Customers bolt their own grippers to our robot arm, so its last joint must end in a standard face.

- Tool side: ISO 9409-1-50-4-M6. That is four M6 threads on a 50 mm circle, a centring recess of Ø31.5 mm, and a 6 mm locating pin on the same circle, midway between two threads.
- Joint side: a round spigot, Ø87.9 mm and 12 mm long, with eight M4 threads pointing outward at half its length, evenly spaced. Their countersunk screws must not stand out.
- The joint's casting is Ø96 mm; don't exceed it. The tool face may lie up to 30 mm from the spigot's root.
- A 6 mm air hose and three 2 mm leads pass through the centre.
- Payload is 30 kg, peak torque 200 N·m.
- Factory hall, wiped down. 300 a year.

The part is a shallow cup that slips over the joint's spigot and shows the standard's threads, recess and pin hole in front. The cup is 88 mm inside and 95 mm outside, 12 mm deep. Its 3.5 mm wall sinks the heads of eight M4 screws and leaves about 0.9 mm under them. At 200 N·m each carries 200 / (8 × 0.044) = 570 N.

In front the flange narrows to 80 mm, and the face lies 25 mm from the spigot's root. That leaves 13 mm of metal at the M6 threads, more than twice the screw's diameter, which 6061-T6 needs to bear repeated tool changes. The threads go right through. The hole for the pin is reamed 8 mm deep and stays blind, so the pin can't be pushed in too far.

The 31.5 mm recess is 6 mm deep, and a 20 mm hole behind it passes hose and leads. All the diameters are turned in two chuckings, then the holes are drilled and the part is anodised.

The model, in build123d:

```python
"""Tool flange."""

from math import cos, radians, sin
from types import SimpleNamespace as Sizes
from build123d import *

PITCH = {3: 0.5, 4: 0.7, 5: 0.8, 6: 1, 8: 1.25, 10: 1.5, 12: 1.75, 16: 2}
CLEAR = {3: 3.4, 4: 4.5, 5: 5.5, 6: 6.6, 8: 9, 10: 11, 12: 13.5}
SUNK = 0.4  # countersunk heads lie this far under a curved face
JOINT_GAP = 1
REGISTER = 3  # depth of the centring recesses in the arm's joints; the tool's recess is set in TOOL_FLANGE
GASKET = 0.8
LARGE = Sizes(name="Large", frame="Large", case=130, stator=115, stator_bore=87, rotor_bore=72, winding=6.5, bearing=(45, 58, 7), seat=43, tight=0.055, lead=8.5, notch=10,
              bore=32, tube=(30, 26), tube_bearing=(30, 37, 4), tube_seal=4, brake=(96, 16), brake_pcd=86, post_pcd=122.5, screw=4, post=21, ring=56, board=130, board_flat=52,
              plugs={"power rim": (36, -20), "bus rim": (42, 18), "power hub": (2, -36), "bus hub": (2, 27), "motor": (-53, 0), "brake": (-48, -31), "encoder": (-22, -52), "wrist outlet": (23, -44)},
              sockets={"power rim": "Large power", "power hub": "Large power", "motor": "Large motor", "wrist outlet": "Small power"})
HEAVY = Sizes(**vars(LARGE) | dict(frame="Shoulder", case=154, stator=140, stator_bore=108, rotor_bore=90, winding=7.5))
SMALL = Sizes(name="Small", frame="Small", case=82, stator=70, stator_bore=50, rotor_bore=40, winding=5, bearing=(30, 42, 7), seat=28, tight=0.045, lead=4.5, notch=6,
              bore=17, tube=(15, 13), tube_bearing=(15, 21, 4), tube_seal=3, brake=(64, 13), brake_pcd=56, post_pcd=76, screw=3, post=18, ring=38, board=82, board_flat=30,
              plugs={"power rim": (22, -14), "bus rim": (21, 15), "power hub": (1.8, -21), "bus hub": (2, 19), "motor": (-34, 0), "brake": (-29, -19), "encoder": (-8, -33), "tool": (9, -32)},
              sockets={"power rim": "Small power", "power hub": "Small power", "motor": "Small motor"})
FRONT_WALL = 11
REAR_PLATE = 3.5
REAR_SPIGOT = 2.5
BOARD = 1.6
BOARD_SPACER = 4
SHOULDER = Sizes(name="Shoulder", d=184, wall=5, front=100, back=125, branch=115, bulge=28, step=26, cap=26, edge=10, ribs=(6, 12, 6, 4, -5), cap_screw=4,
                 socket=(174, 22), radial=(12, 6, 12), drive=HEAVY, stack=35,
                 # strain wave set 50 and its crossed roller bearing
                 nose=14, bearing=(80, 124, 165, 22), pilot=165, cup=26, spline=(170, 22), teeth=127, cup_bore=133, pcd=150, screw=(8, 90, 8.5), cartridge=(6, 70, 11, 9), pin=(6, 16), flange=24,
                 hub=115, seal=(130, 10), out_pcd=97, out_screw=(12, 8, 45), washer=16, boss=(40, 8, 7.5), boss_pcd=60, boss_screw=(12, 35, 20), boss_pin=(8, 20, 68), way=70)
ELBOW = Sizes(name="Elbow", d=156, wall=5, front=86, back=112, branch=94, bulge=22, step=24, cap=24, edge=9, ribs=(6, 10, 5, 4, -5), cap_screw=4,
              socket=(146, 15), radial=(8, 5, 12), drive=LARGE, stack=25,
              # strain wave set 40 and its crossed roller bearing
              nose=12, bearing=(64, 98, 135, 18), pilot=130, cup=20, spline=(135, 17), teeth=102, cup_bore=106, pcd=120, screw=(6, 70, 7), cartridge=(5, 60, 5.5, 15), pin=(6, 16), flange=18,
              hub=92, seal=(104, 8), out_pcd=79, out_screw=(12, 6, 40), washer=12, boss=(34, 8, 6.5), boss_pcd=50, boss_screw=(10, 30, 17), boss_pin=(6, 16, 54), way=56)
WRIST = Sizes(name="Wrist", d=96, wall=3.5, front=78, back=76, branch=61, bulge=16, step=14, cap=20, edge=5, ribs=(5, 6, 3, 2, 0), cap_screw=3,
              socket=(88, 12), radial=(8, 4, 10), drive=SMALL, stack=18,
              # strain wave set 25 and its crossed roller bearing
              nose=9, bearing=(40, 60, 85, 13), pilot=82, cup=17, spline=(85, 10), teeth=64, cup_bore=67, pcd=75, screw=(4, 50, 5), cartridge=(4, 45, 4.5, 15), pin=(4, 10), flange=14,
              hub=56, seal=(64, 6), out_pcd=49, out_screw=(8, 4, 25), boss=(20, 5, 4), boss_pcd=30, boss_screw=(6, 25, 10.5), boss_pin=(3, 12, 34), way=0)
BASE = Sizes(**vars(SHOULDER) | dict(drive=LARGE, stack=50))
for j in (BASE, SHOULDER, ELBOW, WRIST):  # heights over the housing's mouth
    j.rim = j.front + j.back - j.cap - GASKET
    j.bearing_end = j.nose + j.bearing[3]
    j.boss_face = j.bearing_end - j.boss[1]
    j.motor = j.bearing_end + j.cup + j.spline[1]
    j.stack_start = FRONT_WALL + 1 + j.drive.winding  # this and the next are from the motor housing's face
    j.case_length = j.stack_start + j.stack + j.drive.winding + 0.5 + REAR_SPIGOT
    j.plate = j.motor + j.case_length
    j.ring = j.plate + REAR_PLATE + j.drive.brake[1] + 0.5
    j.reader = j.plate + REAR_PLATE + j.drive.post
    j.board = j.reader + BOARD + BOARD_SPACER
    j.proud = JOINT_GAP + (REGISTER if j.way else j.socket[1])  # of the output flange, beyond the mouth
TOOL_FLANGE = Sizes(d=80, length=25, pcd=50, recess=(31.5, 6), pin=6, way=20)  # ISO 9409-1-50-4-M6
X = Vector(1, 0, 0)
Z = Vector(0, 0, 1)


def frame(at, z, x=None):
    return Plane(Vector(at), x_dir=x, z_dir=z).location


def outline(points, plane=Plane.XY):
    """A sketch through corners (u, v), (u, v, radius) or (u, v, -chamfer)."""
    with BuildSketch() as sketch:
        area = sum(p[0] * q[1] - q[0] * p[1] for p, q in zip(points, points[1:] + points[:1]))
        Polygon(*[p[:2] for p in (points if area > 0 else points[::-1])], align=None)
        for u, v, size in (p for p in points if len(p) > 2 and p[2]):
            corner = sketch.vertices().sort_by_distance((u, v, 0))[0]
            fillet(corner, size) if size > 0 else chamfer(corner, -size)
    return plane * sketch.sketch


def section(points):
    """The half section of a round piece, through corners (diameter, z)."""
    return outline([(p[0] / 2, *p[1:]) for p in points], Plane.XZ)


def polar(r, angle):
    return r * cos(radians(angle)), r * sin(radians(angle))


def on_face(points, z, up=1):
    """Places on a face that looks up or down."""
    return [frame((x, y, z), Z * up, X) for x, y in points]


def on_circle(pcd, count, z, up=1, start=None):
    start = 180 / count if start is None else start
    return on_face([polar(pcd / 2, start + 360 * k / count) for k in range(count)], z, up)


def on_rim(d, count, z):
    """Places that look outward from a cylinder."""
    ways = [Vector(*polar(1, (k + 0.5) * 360 / count)) for k in range(count)]
    return [frame(way * d / 2 + Z * z, way, Z) for way in ways]


def plain(places, d, depth, bore=None, sink=0, ream=False, through=True):
    """A pattern of drilled holes; bore is a counterbore's diameter and depth, sink a countersink's diameter."""
    return Sizes(places=places, d=d, depth=depth, thread=0, bore=bore, sink=sink, ream=ream, through=through)


def tapped(places, d, thread, through=False, pitch=None):
    pitch = pitch or PITCH[d]
    return Sizes(places=places, d=d, depth=thread if through else thread + 2 * pitch, thread=thread, pitch=pitch, bore=None, sink=0, ream=False, through=through)


def countersunk(places, d, depth, under=SUNK):
    return plain(places, CLEAR[d], depth, sink=2.24 * d + 2 * under)


def drill(*patterns):
    for h in patterns:
        lead, end = 1 if h.sink else 0.1, h.thread or h.depth
        top = [(h.bore[0], lead), (h.bore[0], -h.bore[1]), (h.d, -h.bore[1])] if h.bore else [(h.sink + 2 * lead, lead), (h.d, (h.d - h.sink) / 2)] if h.sink else [(h.d, lead)]
        core = [(h.d - h.pitch, -end), (h.d - h.pitch, -h.depth)] if h.depth > end else []
        tool = Solid.revolve(section([(0, lead), *top, (h.d, -end), *core, (0, -h.depth)]).face(), 360, Axis.Z)
        with Locations(*h.places):
            add(tool, mode=Mode.SUBTRACT)


def socket_holes(j):
    return countersunk(on_rim(j.d - 1, j.radial[0], -j.socket[1] / 2), j.radial[1], (j.d - j.socket[0]) / 2 + 0.5)


def tool_flange_section():
    t, (socket, deep) = TOOL_FLANGE, WRIST.socket
    return section([(socket, 0, -0.5), (WRIST.d - 1, 0, -0.5), (WRIST.d - 1, -deep - 2, -1), (t.d, -deep - 2), (t.d, -t.length, -1), (t.recess[0], -t.length, -0.5),
                    (t.recess[0], t.recess[1] - t.length), (t.way, t.recess[1] - t.length, -1), (t.way, -deep, -1), (socket, -deep)])


def tool_flange_holes():
    t, floor = TOOL_FLANGE, TOOL_FLANGE.length - WRIST.socket[1]
    return [tapped(on_circle(t.pcd, 4, -t.length, -1), 6, floor, True), plain(on_face([(t.pcd / 2, 0)], -t.length, -1), t.pin, 8, ream=True, through=False), socket_holes(WRIST)]


half_section = tool_flange_section()
patterns = tool_flange_holes()

with BuildPart() as piece:
    revolve(half_section, Axis.Z)
    drill(*patterns)

result = piece.part
```
